- A guard between the palm and the four fingers of a robot hand. It hides the rods in front of the knuckles and keeps things from falling in.
- Where it sits: on the palm's plastic shell, from z 99.6 (height above the wrist) upward, at the little finger from z 96.3, leaning back 18.7°. The shell's wall is 1.2 thick there and can have holes.
- Finger centres at x −27.7, −7.2, 12.3 and 31.2; knuckles at z 112, 112, 114 and 106.
- Each finger closes by itself through 80° and pushes the guard forward. It must give way with little force, spring back, and leave the next finger alone.
- The shell's seat for it is 77.4 wide.
- It should come off for service without tools.
- 500 a year, indoors.

Each finger needs its own piece of guard, but one part is easier to fit than four. So this is a single sheet of silicone, 1.2 mm thick and 77 mm wide, slit into four flaps. Gaps of 1.2 mm keep a moving flap off its neighbour.

The flaps are 17.6 to 18.9 mm wide, to cover the space in front of each finger. They bend at the foot of the slits, 12.5 to 15 mm below their tops, so a closing finger folds only its own flap. The little finger's knuckle is lowest, so its flap ends lowest too, and the sheet's lower edge drops by 3.5 mm on that side. The upper corners are rounded by 4.5 mm. Silicone that flexes at the foot of a slit can tear from a sharp corner, so both corners there are rounded by 0.59 mm, which makes each foot a half circle but for 0.02 mm.

Five studs on the back hold it. Each has a 2.4 mm neck, 1.5 mm long for the 1.2 mm wall, and a 3.4 mm tapered head that pulls through its hole and out again.

Pressing suits it: the mould parts at the flat back, and the soft stud heads strip out of their cavities.

CAD program (OpenSCAD, mm):

```openscad
// Apron, the guard before the fingers. x is the hand's; y runs forward from the sheet's back, and z up the leaning sheet from 0 at the hand's z 99.6.

$fn = 96;
eps = 0.01;

APRON_THICK = 1.2;
APRON_FLAPS = [[-37, -18.1, 18.5], [-16.9, 1.9, 18.5], [3.1, 21.2, 18], [22.4, 40, 15.5]];  // from, to, height
APRON_SLIT = 12.5;
SLIT_ROUND = 0.59;  // at the slits' feet, against tearing: just under half their width, so that both fillets fit
STUD = [2.4, 1.5, 3.4, 1.2];  // neck and head, across and long: on the apron's back, pulled through the shell
APRON_STUDS = [[-32, 2.5], [-17.5, 2.5], [-3, 2.5], [17, 0], [34, -1.2]];

function xy(p) = [p[0], p[1]];
function unit(v) = v / norm(v);

// The arc of radius r that rounds corner p between its neighbours a and b.
function corner_arc(a, p, b, r) =
    let (
        u = unit(a - p),
        v = unit(b - p),
        half = acos(u * v) / 2,
        centre = p + unit(u + v) * r / sin(half),
        from = p + u * r / tan(half) - centre,
        to = p + v * r / tan(half) - centre,
        start = atan2(from[1], from[0]),
        turn = atan2(from[0] * to[1] - from[1] * to[0], from * to),
        steps = ceil($fn * abs(turn) / 360)
    )
    [for (i = [0:steps]) centre + r * [cos(start + turn * i / steps), sin(start + turn * i / steps)]];

// A polygon; a corner with a third number is rounded to that radius.
module outline(points) {
    n = len(points);
    polygon([
        for (i = [0:n - 1])
            let (p = points[i])
            each len(p) > 2
                ? corner_arc(xy(points[(i + n - 1) % n]), xy(p), xy(points[(i + 1) % n]), p[2])
                : [p]
    ]);
}

module apron_outline() {
    last = len(APRON_FLAPS) - 1;
    foot = [[APRON_FLAPS[last][1], -3.5], [15, -3.5, 6], [2, 0, 6], [APRON_FLAPS[0][0], 0]];
    flaps = [
        for (k = [0:last])
            let (x0 = APRON_FLAPS[k][0], x1 = APRON_FLAPS[k][1], top = APRON_FLAPS[k][2])
            each [
                if (k > 0) [x0, top - APRON_SLIT, SLIT_ROUND],
                [x0, top, 4.5],
                [x1, top, 4.5],
                if (k < last) [x1, APRON_FLAPS[k + 1][2] - APRON_SLIT, SLIT_ROUND]
            ]
    ];
    outline(concat(foot, flaps));
}

module stud() {
    neck = STUD[0];
    long = STUD[1];
    head = STUD[2];
    high = STUD[3];
    rotate_extrude()
        polygon([
            [0, -eps], [neck / 2, -eps], [neck / 2, long], [head / 2, long],
            [head / 2, long + 0.3], [neck / 2 - 0.3, long + high], [0, long + high]
        ]);
}

module studs(places) {
    for (p = places)
        translate([p[0], 0, p[1]])
            rotate([90, 0, 0])
                stud();
}

union() {
    translate([0, APRON_THICK, 0])
        rotate([90, 0, 0])
            linear_extrude(height = APRON_THICK)
                apron_outline();
    studs(APRON_STUDS);
}
```
